This piece joins an upright post to a horizontal bar that carries a welding torch. Datum: the bar's axis, with x along it from the pinion and the key, y away from the post and z up; mm.

- Post: 35 diameter, axis at x −8, y −35. 83 of it is free. Below that its foot widens, from 44 across at 12.5 down to 58 across at 16 down. The operator slides the arm 40, swings it all round and locks it by hand.
- Bar: 27.94 diameter, slides 300. Its rack faces +y; its top is plain.
- Rack pinion: 16.6 across, 16 wide, upright axis at y 19.3, centred on the bar. It goes in from below; its 8 mm stem rises to a knob whose underside is at z 31.3.
- A sprung key, 6.5 diameter, presses up into the bar's groove; an M8 × 8 set screw backs it.
- A fibre plug, 4.8 diameter, locks the bar from above under an M6 wing screw.
- Torch up to 445 out; moment 30 N m.
- Spatter. 3,000 a year.

Six bores from three sides, all in sleeves or bosses, suit a casting. At 3,000 a year I die cast it in A380 over cores and machine the bores.

The bar's sleeve is 78 mm long with a 4.5 mm wall, which thins to 3.5 mm between the bar's bore and the post's. Over that length, 0.06 mm of play grows to only 0.34 mm at the torch. The post's sleeve is 42 mm long, so its 40 mm of travel fits the free post. At the bottom the key boss hangs 14 mm below the sleeve and clears the post's foot by 1.5 mm.

That sleeve is slit 2 mm wide on the side away from the bar. Two ears with an M8 wing screw, 32 mm from the post's axis, draw it shut by hand.

The pinion sits in a 17.2 mm pocket open from below, and its stem runs in a plain reamed bore. A boss under the bar guides the key and takes its set screw; one on top is tapped M6 for the lock. The bosses are drafted from a parting at the bar's axis.

The part in CadQuery (millimetres):

```python
"""Bar bracket."""

from math import radians, tan
import cadquery as cq

X = (1, 0, 0)
Z = (0, 0, 1)
PITCH = {3: 0.5, 4: 0.7, 5: 0.8, 6: 1, 8: 1.25, 10: 1.5}  # ISO metric coarse
DRILL_POINT = 140
POST_Y = 125
POST_D = 35
BAR_Y = 160
BAR_D = 28
BRACKET_X, BRACKET_SLEEVE, BRACKET_LOCK = 8, (-41, 37), 26
POST_IN_BRACKET = (-BRACKET_X, POST_Y - BAR_Y)
POST_SLEEVE, EAR_SCREW, EAR_HALF, EAR_GAP, EAR_BOSS, SLIT = (-20, 22), 32, 9, 5, 17, 2
PINION_TEETH = 14
PINION_SHIFT = 0.3
PINION_WIDTH = 16
RACK_FLAT = 1  # the teeth's tips lie this far under the tube's skin
BAR_PINION = BAR_D / 2 - RACK_FLAT - 1 + PINION_TEETH / 2 + PINION_SHIFT
KEY_D = 6.5
LONG_NECK = 31
PINION_MOUTH, KEY_BOSS, LOCK_BOSS = 16, 20, 14  # from the pinion's middle; from the tube's skin


def turn(profile, at, along=Z):
    """Revolves (radius, z) corners about the line through at."""
    solid = cq.Workplane("XZ").polyline(profile).close().revolve(360, (0, 0, 0), (0, 1, 0))
    return cq.Workplane(obj=solid.val().moved(cq.Location(cq.Plane(origin=at, normal=along))))


def taper(d, tip, root, x=0, y=0, draft=2):
    """A cast boss, d across at its tip."""
    length = abs(root - tip)
    return cq.Workplane(obj=cq.Solid.makeCone(
        d / 2, d / 2 + length * tan(radians(draft)), length,
        cq.Vector(x, y, tip), cq.Vector(0, 0, 1 if root > tip else -1)))


def standing_boss(d, z0, z1, x, y):
    """Drafted both ways from the parting at z = 0."""
    lean = tan(radians(2))
    profile = [(0, z0), (d / 2 + z0 * lean, z0), (d / 2, 0), (d / 2 - z1 * lean, z1), (0, z1)]
    return turn(profile, (x, y, 0)).edges("%CIRCLE").edges("<Z or >Z").fillet(1.5)


def lying_boss(d, x0, x1, at=(0, 0, 0)):
    """Lies in the parting; its ends are shallow cones, for draft."""
    crown = d / 2 * tan(radians(3))
    profile = [(0, x0), (d / 2, x0 + crown), (d / 2, x1 - crown), (0, x1)]
    return turn(profile, at, X).edges("%CIRCLE").fillet(1.5)


def pilot(d, depth, kind):
    """Diameter and depth of the drill that opens a bore."""
    if kind == "tap":
        return {8: 6.8}.get(d, d - PITCH[d]), depth
    return (d - 0.2, depth + 0.6) if kind == "ream" else (d, depth)


def bore(at, along, d, depth, kind, thread=0, lead=0):
    """The material that a bore takes away."""
    r, full = d / 2, thread or depth
    drill, depth = pilot(d, depth, kind)
    tip = 0 if kind in ("flat", "seat") else drill / 2 / tan(radians(DRILL_POINT / 2))
    mouth = [(r + lead, 0), (r, lead)] if lead else [(r, 0)]
    step = [(drill / 2, full), (drill / 2, depth)] if depth > full else []
    return turn([(0, 0), *mouth, (r, full), *step, (0, depth + tip)], at, along)


x, y = POST_IN_BRACKET
ear_y = y - EAR_SCREW

ears = (
    cq.Workplane("XY")
    .sketch()
    .push([(x, (ear_y - 11 + y - 15) / 2)])
    .rect(2 * EAR_HALF + 1, EAR_SCREW - 4)
    .reset()
    .vertices()
    .fillet(2)
    .finalize()
    .extrude(14, both=True, taper=2)
    .faces("<Z or >Z")
    .edges()
    .fillet(1.2)
)
gap = (
    cq.Workplane("XY")
    .center(x, (ear_y - 15 + y - 10) / 2)
    .rect(EAR_GAP, EAR_SCREW + 5)
    .extrude(15, both=True, taper=-2)
)

# Sleeves, pinion housing, key boss, lock boss and ears
casting = (
    standing_boss(45, *POST_SLEEVE, x, y)
    .union(lying_boss(37, *BRACKET_SLEEVE))
    .union(standing_boss(26, -PINION_MOUTH, 13, 0, BAR_PINION))
    .union(taper(13, LONG_NECK, 10, 0, BAR_PINION))
    .union(taper(15, -BAR_D / 2 - KEY_BOSS, -10))
    .union(taper(13, BAR_D / 2 + LOCK_BOSS, BAR_D / 2 - 2, BRACKET_LOCK))
    .union(ears.cut(gap))
    .union(lying_boss(14, EAR_HALF - 2, EAR_BOSS, (x, ear_y, 0)))
)

key_mouth = -BAR_D / 2 - KEY_BOSS
bores = [
    # The pinion's pocket and its neck
    bore((0, BAR_PINION, -PINION_MOUTH), Z, 17.2, PINION_MOUTH + PINION_WIDTH / 2 + 0.2, "flat"),
    bore((0, BAR_PINION, PINION_WIDTH / 2 + 0.2), Z, 8, LONG_NECK - PINION_WIDTH / 2 + 1, "ream", lead=0.5),
    # A thread for the screw, and behind it the key's reamed guide
    bore((0, 0, key_mouth), Z, 8, 12, "tap", 10, 0.3),
    bore((0, 0, key_mouth + 12), Z, KEY_D, KEY_BOSS - 10, "ream"),
    # The post and the bar
    bore((x, y, POST_SLEEVE[0]), Z, POST_D, POST_SLEEVE[1] - POST_SLEEVE[0] + 1, "seat", lead=0.8),
    bore((BRACKET_SLEEVE[0], 0, 0), X, BAR_D, BRACKET_SLEEVE[1] - BRACKET_SLEEVE[0] + 1, "seat", lead=1.3),
    # The ears' clamping screw
    bore((x - EAR_HALF - 2, ear_y, 0), X, 15, 2, "flat"),
    bore((x - EAR_HALF, ear_y, 0), X, 9, EAR_HALF, "flat"),
    bore((x, ear_y, 0), X, 8, EAR_BOSS + 4.5, "tap", EAR_BOSS + 2.5),
    # The lock screw, on top, where the bar is plain
    bore((BRACKET_LOCK, 0, BAR_D / 2 + LOCK_BOSS), (0, 0, -1), 6, LOCK_BOSS + 2, "tap", 12),
]

bracket = casting
for tool in bores:
    bracket = bracket.cut(tool)
bracket = bracket.cut(cq.Workplane("XY").box(SLIT, 50, 60).translate((x, y - 25, 0)))

result = bracket
```
